Our cooling circuit has no expansion valve. A fixed restriction must drop R134a from about 15 bar to 4.5 bar while passing some 10.4 g/s, with the liquid 9 K below its boiling point. It also carries the refrigerant from drier to evaporator.

Zero is the lower end of the drier's outlet; y points outdoors, z up.

- Drier outlet: faces down, bore 2.6 mm, 8.5 mm deep, copper, brazed.
- Partition: cross it along y at x -58, z -32, where it stands at y -88.
- Evaporator inlet: a copper bush along x at y -137.6, z -82, from x -31 to -20, bore 2.54 mm, brazed. Filler must not close the end.
- An insulated suction line passes below, its top at z -41. Another stands upright beyond x -24, at y 7 to 29.

The compressor nearby shakes the pipework at 47.5 Hz; ties can be added. Works test: 30 bar. Make 3,000 a year.

Bore and length do the metering, and bore matters most: flow rises roughly with its power of 2.5, so 1.4 mm instead of 1.3 would pass about 20% more. I chose drawn copper tube of 2.5 x 0.6 mm, bore 1.3 mm, about 750 mm long. I estimate 11 g/s, still to be tested.

The direct route is too short for that length. Four turns of 36 mm diameter under the drier take up 450 mm of it. They are wound at 4 mm pitch, which leaves 1.5 mm between turns, and ties keep them from chafing. The tube leaving the coil first turns away from it along x, and keeps the same 1.5 mm. Led straight towards the partition, it would pass the last turn with only 0.3 mm between them, and could chafe through. The coil stays about 14 mm clear of the upright suction line, and the tube leaving it almost 6 mm.

From there the tube crosses the partition and drops to the evaporator through five bends of 6 mm radius.

Each end runs past its joint, 1.5 mm beyond the drier's socket and 4 mm beyond the bush, so filler can't creep over the bore.

Pressure is no concern: 3.0 x 1.3 / (2 x 0.6) = 3.3 MPa at the works test.

CAD program (CadQuery, mm):

```python
"""Capillary. Wound up under the drier, then led through the partition.

The brief's zero, the lower end of the drier's outlet, lies at (-150, 160.2, 332) here; the axes point the same way.
"""

from math import radians, sin
import cadquery as cq

DEPTH = 200
SHEET = 1.0
REAR = DEPTH - SHEET
SUPPLY_AT = (8, 332.5)
RIB_DEPTH = 0.8
COIL_SEAL = 4
FOAM_SQUEEZE = 0.3
TUBE_PITCH = 25.4
ROW_PITCH = TUBE_PITCH * sin(radians(60))
COIL_DEPTH = 44
FIN_PITCH = 2
PACK_FINS = 25
PACKS = 7
COIL_LENGTH = PACKS * PACK_FINS * FIN_PITCH
TUBE_STUB = 11
SOCKET = 8
COIL_LIP = 3
EVAPORATOR_TUBES, CONDENSER_TUBES = 14, 22
EVAPORATOR_LIP = SHEET + COIL_SEAL * (1 - FOAM_SQUEEZE)
PAN_FRONT, CATCH_GAP = EVAPORATOR_LIP + RIB_DEPTH, 6  # the front of the evaporator's drain pan, and the gap from it to the fins
EVAPORATOR_AT = (SUPPLY_AT[0] - COIL_LENGTH / 2, PAN_FRONT + SHEET + CATCH_GAP, SUPPLY_AT[1])
CONDENSER_AT = (-COIL_LENGTH / 2, REAR - COIL_SEAL * (1 - FOAM_SQUEEZE) - COIL_LIP - COIL_DEPTH, 618.5)
CAPILLARY = (2.5, 0.6, 6)
PIPE_X = -208
DRIER_X = -150
DRIER_TOP = 412
DRIER_LENGTH = 80
CAPILLARY_Z, CAPILLARY_COIL, CAPILLARY_PITCH, CAPILLARY_TURNS = 300, 18, 4, 4
CAPILLARY_DROP_Y = 52
UP = (0, 0, 1)
DOWN = (0, 0, -1)
RIGHT = (1, 0, 0)
OUTDOORS = (0, 1, 0)


def seat(x, y, z, facing):
    """A place on a face, its z pointing out of the work."""
    return cq.Location(cq.Plane(origin=(x, y, z), xDir=OUTDOORS if facing[0] else RIGHT, normal=facing))


def tube_centres(tubes):
    """From the top down, the rear row first: the order in which they are joined."""
    return [((COIL_DEPTH + (-1) ** k * ROW_PITCH) / 2, ((tubes - 1) / 2 - k) * TUBE_PITCH / 2) for k in range(tubes)]


def tube_mouth(coil, tubes, k, inside=SOCKET):
    place = coil * cq.Location((*tube_centres(tubes)[k], inside - TUBE_STUB))
    return cq.Vector(*place.toTuple()[0])


EVAPORATOR, CONDENSER = seat(*EVAPORATOR_AT, RIGHT), seat(*CONDENSER_AT, RIGHT)
DRIER_Y = tube_mouth(CONDENSER, CONDENSER_TUBES, -1).y


def upright(xy, *heights):
    return [(*xy, z) for z in heights]


COLD_END = tube_mouth(EVAPORATOR, EVAPORATOR_TUBES, -1)
COIL_END_X = DRIER_X - CAPILLARY_TURNS * CAPILLARY_PITCH
CAPILLARY_START = (DRIER_X, DRIER_Y, DRIER_TOP - DRIER_LENGTH + SOCKET + 2)
CAPILLARY_TAIL = [(COIL_END_X, DRIER_Y, CAPILLARY_Z), (PIPE_X, DRIER_Y, CAPILLARY_Z),  # first away from the coil, so that it can't chafe on the last turn
                  *upright((PIPE_X, CAPILLARY_DROP_Y), CAPILLARY_Z, COLD_END.z), (PIPE_X, COLD_END.y, COLD_END.z), COLD_END + cq.Vector(4, 0, 0)]

r, step = CAPILLARY_COIL, cq.Vector(-CAPILLARY_PITCH, 0, 0)
start = cq.Vector(DRIER_X, DRIER_Y, CAPILLARY_Z + r)

run = [cq.Edge.makeLine(cq.Vector(*CAPILLARY_START), start)]
for k in range(CAPILLARY_TURNS):
    across = start + step * (k + 0.5) + cq.Vector(0, -2 * r, 0)
    run.append(cq.Edge.makeTangentArc(start + step * k, cq.Vector(*DOWN), across))
    run.append(cq.Edge.makeTangentArc(across, cq.Vector(*UP), start + step * (k + 1)))
tail = cq.Wire.makePolygon([start + step * CAPILLARY_TURNS, *[cq.Vector(p) for p in CAPILLARY_TAIL]])
run += tail.fillet(CAPILLARY[2]).Edges()

d, wall = CAPILLARY[:2]
result = (
    cq.Workplane(cq.Plane(origin=CAPILLARY_START, xDir=RIGHT, normal=DOWN))
    .circle(d / 2)
    .circle(d / 2 - wall)
    .sweep(cq.Wire.assembleEdges(run), transition="transformed")
)
```
